At the top of each arm's slew axis, something must hold the upper taper bearing's inner ring down on the fixed rotor and carry the encoder's magnetic ring. That is this part. It transmits no torque.

Take heights from the top of the shim on the bearing ring; the shim is 120 mm outside and about 98 inside. It is picked from 0.7 to 1.3 mm thick, so that the bearings have no play once this part sits on the rotor's end. The rotor ends in an 80 mm square with 18 mm corner radii, 13 mm high. It has four M10 threads on a 44 mm circle, in line with the square's corners, and an 18.5 mm cable bore.

The magnetic ring is 64 x 80 mm and 6 mm high. The read head's face is at 29 mm, and wants a 1 mm gap. The ring must run true to the axis; the rotor's square does not guarantee that. The cap around it all is 128 mm inside.

Axial load: up to 20 kN, when the arm tips the bearings. Ten a year.

The job is to press on a shim with up to 20 kN and to hold a ring true. I turn a disc of 42CrMo4, mill its socket, and nickel-plate it. It is 112 mm across, so it bears well on the shim and stays clear of the 128 mm cap.

The underside has a square socket 13 mm deep, which drops over the rotor's end. It has 0.3 mm of play on purpose. No torque passes here, so the disc can be shifted with a dial gauge on it until it runs true, and then screwed down. The socket's floor lands on the rotor's end, which takes the pull of the tightened screws; the picked shim alone sets the bearings.

The total height is 23 mm, with a recess 1 mm deep and 80.04 mm wide in the top. The magnetic ring sits in it at 22 mm, so its top is at 28 mm and the read head's gap is 1 mm.

That leaves 9 mm of steel under the four M10 heads, each loaded with 5 kN. The heads lie inside the magnetic ring, 2 mm clear of its bore. An 18.5 mm hole passes the cable.

CAD program (build123d, mm):

```python
"""Slew clamp. Draws the two taper bearings together and carries the encoder ring"""

from math import cos, radians, sin
from types import SimpleNamespace as Sizes
from build123d import *

Z = Vector(0, 0, 1)
CLEAR = {3: 3.4, 4: 4.5, 5: 5.5, 6: 6.6, 8: 9, 10: 11, 12: 13.5, 16: 17.5, 20: 22}
LEAD_IN = 0.5
FIT = 0.04
PRESS = 0.02
QUARTERS = range(0, 360, 90)
SLEW = Sizes(name="Slew", od=210, rim=5, pad=99, bore=162, hub=108, vane=24, width=78, root=9.5, bearing=(100, 140, 25), rear=70, rear_leg=58, front=46, front_leg=46,
             ring=170, foot=105, foot_half=105, bolt=10, bolt_r=93.5, bolt_l=130, bolt_sink=10.5, bolts=range(-135, 136, 30), square=(80, 18, 45), way=18.5,
             oil_r=30, oil=(45, -45), cross_d=6, port_r=70, rear_end=(20, 35, QUARTERS), front_end=(10, 22, QUARTERS), foot_screw=10, shim=120, heads_rear=False,
             rear_screws=[(y, z) for y in (-92, -68, 68, 92) for z in (12, 42)], front_screws=[(y, z) for y in (-95, 95) for z in (13, 35)],
             taper=(20, 5), dust=152, grams=1150)
SOCKET = 13
SOCKET_RELIEF = 1
SLEW_HUB = 112
SLEW_CLAMP_H = 23
SLEW_CLAMP_PLAY = 0.3  # on the rotor's square: the clamp carries no torque, and is set true by a dial gauge before its screws are drawn
BIG_RING = (64, 80)
RING_SUNK = 1
HOLE_CHART = []  # every hole of the pieces built so far, for the shop's drilling programs


def polar(r, angle):
    return r * cos(radians(angle)), r * sin(radians(angle))


def circle_of(r, angles, z=0):
    return [(*polar(r, a), z) for a in angles]


def outline(points):
    """A face from corners (u, v) or (u, v, radius)."""
    if sum(a[0] * b[1] - a[1] * b[0] for a, b in zip(points, [*points[1:], points[0]])) < 0:
        points = points[::-1]
    with BuildSketch(mode=Mode.PRIVATE) as sketch:
        Polygon(*[p[:2] for p in points], align=None)
        for p in points:
            if len(p) > 2:
                fillet(sketch.vertices().sort_by_distance((*p[:2], 0))[0], p[2])
    return sketch.sketch.face()


def rounded(u0, u1, v0, v1, r=0):
    return outline([(u, v, r) if r else (u, v) for u, v in ((u0, v0), (u1, v0), (u1, v1), (u0, v1))])


def turn(points, mode=Mode.ADD):
    """Revolves corners (diameter, z) or (diameter, z, chamfer) about z."""
    corners = []
    for before, p, after in zip([points[-1], *points], points, [*points[1:], points[0]]):
        here = Vector(p[0] / 2, p[1])
        corners += [here + (Vector(q[0] / 2, q[1]) - here).normalized() * p[2] for q in (before, after)] if len(p) > 2 else [here]
    revolve(Plane.XZ * outline([(c.X, c.Y) for c in corners]), Axis.Z, mode=mode)


def cut(face, amount):
    extrude(face, amount=amount, mode=Mode.SUBTRACT)


def sink_holes(points, along, steps, tip=0, **kind):
    """Holes that enter at the points; steps are (diameter, depth) from the mouth inward."""
    with BuildPart(mode=Mode.PRIVATE) as tool:
        turn([(0, 0), *steps, (0, steps[-1][1] + tip)])
    with Locations(*[Plane(p, z_dir=along) for p in points]):
        add(tool.part, mode=Mode.SUBTRACT)
    HOLE_CHART.extend(dict(at=tuple(Vector(p)), along=tuple(along), **kind) for p in points)


def drill(points, along, d, depth, finish=None):
    sink_holes(points, along, [(d, 0), (d, depth)], d=d, depth=depth, finish=finish)


def rotor_square(s, play=0, relief=0):
    half = (s.square[0] + play) / 2
    return Rot(0, 0, s.square[2]) * rounded(-half, half, -half, half, s.square[1] - relief)


def rotor_socket(s, z, way, play=-PRESS):
    """A socket from z, up or down. Those that carry torque are pressed on, and bear on the square's flats alone."""
    cut(Pos(Z=z) * rotor_square(s, play, SOCKET_RELIEF), way * SOCKET)
    mouth = [Pos(Z=z + way * (LEAD_IN - rise)) * rotor_square(s, play + 2 * rise, SOCKET_RELIEF - rise) for rise in (0, LEAD_IN)]
    loft(mouth, ruled=True, mode=Mode.SUBTRACT)


def end_screws(end, z):
    return circle_of(*end[1:], z)


recess, floor = BIG_RING[1] + FIT, SLEW_CLAMP_H - RING_SUNK
with BuildPart() as clamp:
    turn([(SLEW.way, 0), (SLEW_HUB, 0, LEAD_IN), (SLEW_HUB, SLEW_CLAMP_H, LEAD_IN), (recess, SLEW_CLAMP_H), (recess, floor), (SLEW.way, floor, 1)])
    rotor_socket(SLEW, 0, 1, SLEW_CLAMP_PLAY)
    drill(end_screws(SLEW.front_end, floor), -Z, CLEAR[10], floor - SOCKET)

result = clamp.part
```
